A detector can in an RF matching box is open at one end. This wall closes that end, and also the 13.56 MHz bay from the detector's tray up to the connector panel.

Datum: tray top z=0, base's outer face y=0, can side of the wall x=0, with the can from x=0.5.

- Tray: M3 screws come up at x=-11, y=26 and 106.
- Base: inner face y=2. Its flange along the panel stands to y=18.
- Lid: inner face y=124, M3 screw at x=-11, z=19.
- Panel: inner face z=51. It seals on a conductive foam strip, 100 x 10 mm, 3 mm thick and 2 mm when pressed, over x=4 to 14. The panel's lip under the lid reaches down to z=35.
- A live 4 mm rod crosses at y=58, z=11, with 316 V peak on it. It is already in place when the wall is lowered onto the tray.

No load beyond the strip's pressure. Rooms 5 to 40 C, 400 a year.

The wall must seal to a panel that is fitted later and comes off again, so that edge gets the foam strip and the others are screwed or run close. I fold it from 2 mm 5052-H32 aluminium and coat it to stay conductive.

The top flange lies at z=49, which leaves the strip its 2 mm. It turns toward the can and starts at y=19, 1 mm above the base's flange. Two feet and a short lid flange turn the other way, clear of the can, and hold press nuts for the three screws. The lid flange ends at z=33, 2 mm below the panel's lip.

The rod passes a slot 14 mm wide with a round end centred on it, so there is 5 mm of air round the live copper. The slot runs out between the feet. Without that opening the wall could not be lowered over a rod already in place.

The edge that faces the base stops 0.5 mm short of it.

CAD program (OpenSCAD, mm):

```openscad
// Screen wall. x and y are the brief's; the tray's top, the brief's z = 0, is drawn at z = 290 (TRAY_Z).

$fn = 96;

DEPTH = 124;
HEIGHT = 340;
SHEET = 2;
LIP = 18;
REAR = 3;
TOP = REAR + HEIGHT;
SEAM = 11;
SEAM_Y = [26, 106];
CLINCH_HOLE = 4.2;
HF_JACK = [171, 58];
JACK_Z = TOP - 12;
SUB_Z = TOP - SHEET;
TRAY_Z = 290;
CAN_HIGH = JACK_Z - TRAY_Z;
ROD_DROP = 30;
SCREEN_TOP = SUB_Z - 2;
SCREEN_SLOT = 14;
SCREEN_FEET = [for (y = SEAM_Y) [-SEAM, y]];
LID_SCREEN = [-SEAM, 309];
GASKET = [10, 100, 3];  // squeezed to 2

SETBACK = 2 * SHEET + 1;
SIDE_Y = [LIP + 1, DEPTH - 8];  // a flange that lies between the base's and the lid's
GASKET_Y = SIDE_Y[0] + GASKET[1] / 2;

feet = [
    [SHEET + 0.5, HF_JACK[1] - SCREEN_SLOT / 2],
    [HF_JACK[1] + SCREEN_SLOT / 2, DEPTH - SETBACK]
];
eps = 0.01;

// A slot through a sheet that lies below z = 0, long in x.
module slot(d, travel, depth = SHEET) {
    hull()
        for (s = [-travel / 2, travel / 2])
            translate([s, 0, -depth - eps])
                cylinder(d = d, h = depth + 2 * eps);
}

// A bend at an inside radius of one thickness, and its leg along +y;
// the origin is the middle of the sharp outside corner.
module fold(length, height, t) {
    linear_extrude(height = length, center = true) {
        intersection() {
            translate([-2 * t, 2 * t])
                difference() {
                    circle(2 * t);
                    circle(t);
                }
            translate([-2 * t, 0])
                square(2 * t);
        }
        translate([-t, 2 * t])
            square([t, height - 2 * t]);
        // root, sunk into the wall
        translate([-2 * t - eps, 0])
            square([eps, t]);
    }
}

module wall() {
    difference() {
        translate([-SHEET, feet[0][0], TRAY_Z + 2 * SHEET])
            cube([SHEET, DEPTH - 2 * SHEET - feet[0][0], SCREEN_TOP - TRAY_Z - 4 * SHEET]);
        translate([0, HF_JACK[1], TRAY_Z])
            rotate([0, 90, 0])
                slot(SCREEN_SLOT, 2 * (CAN_HIGH - ROD_DROP));
    }
    for (f = feet)
        translate([0, (f[0] + f[1]) / 2, TRAY_Z])
            rotate([0, 90, 90])
                fold(f[1] - f[0], LIP, SHEET);
    translate([-SHEET, GASKET_Y, SCREEN_TOP])
        rotate([0, -90, -90])
            fold(GASKET[1], LIP, SHEET);
    translate([0, DEPTH, LID_SCREEN[1]])
        rotate([0, 0, 90])
            fold(2 * (LID_SCREEN[1] - TRAY_Z - SETBACK), LIP, SHEET);
}

difference() {
    wall();
    for (p = SCREEN_FEET)
        translate([p[0], p[1], TRAY_Z - eps])
            cylinder(d = CLINCH_HOLE, h = SHEET + 2 * eps);
    translate([LID_SCREEN[0], DEPTH + eps, LID_SCREEN[1]])
        rotate([90, 0, 0])
            cylinder(d = CLINCH_HOLE, h = SHEET + 2 * eps);
}
```
